Small bearing pads are wanted for a steel tube that slides inside another to tension a track. It moves rarely, up to 105 mm, but also jerks back 20 mm when a stone passes.

From the inner tube's outer face, the outer tube's wall is 7 away on each side when centred. Total play across both sides should be 0.6. Both tubes are stock sections, so the gap varies from set to set. The inner tube's wall is 6 thick, with a reamed 16 mm hole for each pad, and nothing may stick out inside. The inner tube's narrow faces are flat over a width of 32.

The worst pad carries about 7 kN for a moment. Water, grit and no grease, -20 to 50 °C. 7,200 a year.

Running dry in water rules out anything that rusts or swells much, so I take acetal. The pad is 32 across, all that the narrow faces allow. With a 2 mm chamfer round the rim, which rides over grit, the face is 28 across, or 616 mm². At 7 kN that is 11 MPa, acceptable for short loads.

Thickness follows from the gap: 7 less half of 0.6, shared by two sides, is 6.7. Since the tubes vary, the face is turned last, to the measured bore.

A peg of 16.1 presses into the 16 hole and needs no screw or glue. It is 5.5 long and stays inside the 6 mm wall. Moulding would suit the number, but each set still has to be faced to its own beam, so the pads are turned from rod and parted off.

CAD program (OpenSCAD, mm):

```openscad
// Slide pad. Each set is faced to suit the measured bore of its beam, which takes up the tolerances of both tubes.

$fn = 96;

LEAD_IN = 1;
BEAM_W = 80;
BEAM_WALL = 8;
SLIDER_W = 50;
SLIDE_PAD_D = 32;
SLIDE_PAD_PEG = [16, 5.5];
SLIDE_PAD_PRESS = 0.1;
SLIDE_PLAY = 0.6;  // the play is what is left between pads and beam, in all
SLIDE_PAD_T = (BEAM_W - 2 * BEAM_WALL - SLIDER_W - SLIDE_PLAY) / 2;

// The chamfered end of a seat.
function stepped(d, z) = [[d / 2 - LEAD_IN, z], [d / 2, z + LEAD_IN]];

PEG_D = SLIDE_PAD_PEG[0] + SLIDE_PAD_PRESS;
PEG = concat(stepped(PEG_D, -SLIDE_PAD_PEG[1]), [[PEG_D / 2, 0], [SLIDE_PAD_D / 2, 0]]);
SLIDE_PAD_RIM = [
    [SLIDE_PAD_D / 2, SLIDE_PAD_T - 2 * LEAD_IN],
    [SLIDE_PAD_D / 2 - 2 * LEAD_IN, SLIDE_PAD_T]
];

module pad() {
    rotate_extrude()
        polygon(concat([[0, -SLIDE_PAD_PEG[1]]], PEG, SLIDE_PAD_RIM, [[0, SLIDE_PAD_T]]));
}

pad();
```
